Job: the piston of a double-acting air cylinder, which also shuts off the air near each end so that it lands softly. Datum is the face that lands on the front head; the face that lands on the rear head is at 15.75 mm.

The bore is 19.05 mm. Two U-cups, 12.7 x 19.05 x 3.2 mm, seal it in both directions. The 6.35 mm rod comes from the front; its last 3 mm is a plain 5.15 mm tip, behind 11 mm of 1/4-28 thread, and the tip ends at 12.7 mm.

Each head has a cushion seal whose lips start 2 mm inside its face: 8 mm bore in front, 6 mm behind. The passages are 8.75 and 6.75 mm wide, clear for 16.6 mm in front and 21.8 mm behind.

Thrust is 485 N, and a hard landing is estimated at 5.4 kN. The moving mass should be low. 1,000 a year.

Low moving mass and modest loads point to 6061-T6, turned from bar as one piece with both cushion bosses.

The front boss is 8 mm in diameter and 16.5 mm long, just short of the passage's limit. The rear one is 6 by 20.2 mm. After a 1.5 mm taper that opens the seal's lips, they cushion over about 13 and 17 mm.

The rod enters through the front boss in a 6.4 mm pilot hole, which leaves a 0.8 mm wall. Behind it is an 11.2 mm thread, and the rod's tip is tightened on the floor of the hole. Half of 9.7 mm of thread gives π x 6.35 x 9.7 / 2 = 97 mm² in shear, or 56 MPa in a hard landing.

Between the U-cup grooves runs an 18.9 mm land. A 15 mm hub on each side meets the head; it is only 0.5 mm high, which leaves little dead air in the cushion.

The model, in CadQuery:

```python
"""Piston."""

import cadquery as cq

INCH = 25.4
ROD_THREAD_D, ROD_THREAD_DRILL = INCH / 4, 5.45  # 1/4-28 UNF
STROKE = INCH
EDGE = 0.3  # edge break and lead-in
BORE = 0.75 * INCH
TUBE_SEEN = 2.25 * INCH
FRONT_HEAD_L, REAR_HEAD_L = 31, 24.6  # the front head reaches further into the tube, for the length of its cushion
SEAM = 19.8  # where the tube comes into view
PISTON_L = 2 * SEAM + TUBE_SEEN - FRONT_HEAD_L - REAR_HEAD_L - STROKE  # between the faces that land on the heads
PISTON_D, PISTON_RIM_D, PISTON_RIM_L = BORE - 0.15, 18.4, 1.5
HUB_D, HUB_L = 15, 0.5  # low, to leave little dead air in the cushions
BOSS_D, BOSS_L = 8, 16.5  # front cushion boss; it stops short of a fitting in the port
SPEAR_D, SPEAR_L = 6, 20.2  # rear cushion boss
BOSS_LEAD, BOSS_LEAD_L = 0.4, 1.5  # taper that opens the cushion seals
ROD_PILOT = 6.4
PILOT_LEAD = 0.15
PISTON_TAP, PISTON_DRILL = 11.2, 12.7
PISTON_CUP_BORE, PISTON_CUP_GROOVE = INCH / 2, 3.7
CUP_GROOVES = (HUB_L + PISTON_RIM_L, PISTON_L - HUB_L - PISTON_RIM_L - PISTON_CUP_GROOVE)


def groove(d_in, d_out, z, width):
    """A square groove round the axis, from z upward."""
    return cq.Workplane("XY", origin=(0, 0, z)).circle(d_out / 2).circle(d_in / 2).extrude(width)


def piston_end(boss_d, boss_l):
    """One end of the piston, from its boss's tip to its seal groove; z = 0 is the face that lands on the head."""
    return [(boss_d - 2 * BOSS_LEAD, -boss_l), (boss_d, BOSS_LEAD_L - boss_l), (boss_d, 0), (HUB_D - 2 * EDGE, 0), (HUB_D, EDGE), (HUB_D, HUB_L),
            (PISTON_RIM_D - 2 * EDGE, HUB_L), (PISTON_RIM_D, HUB_L + EDGE), (PISTON_RIM_D, CUP_GROOVES[0]), (PISTON_D, CUP_GROOVES[0] + PISTON_CUP_GROOVE / 2)]


rear = [(d, PISTON_L - z) for d, z in reversed(piston_end(SPEAR_D, SPEAR_L))]
corners = [(0, -BOSS_L), *piston_end(BOSS_D, BOSS_L), *rear, (0, PISTON_L + SPEAR_L)]
piston = (
    cq.Workplane("XZ")
    .polyline([(d / 2, z) for d, z in corners])
    .close()
    .revolve(360, (0, 0, 0), (0, 1, 0))
)
for z in CUP_GROOVES:
    piston = piston.cut(groove(PISTON_CUP_BORE, BORE, z, PISTON_CUP_GROOVE))

piston = (
    piston.faces("<Z").workplane()
    .hole(ROD_PILOT, BOSS_L)
    .faces("<Z").edges(cq.selectors.RadiusNthSelector(0))
    .chamfer(PILOT_LEAD)
    .faces("<Z").workplane(offset=-BOSS_L)
    .cboreHole(ROD_THREAD_DRILL, ROD_THREAD_D, PISTON_TAP, PISTON_DRILL)
)

result = piston
```
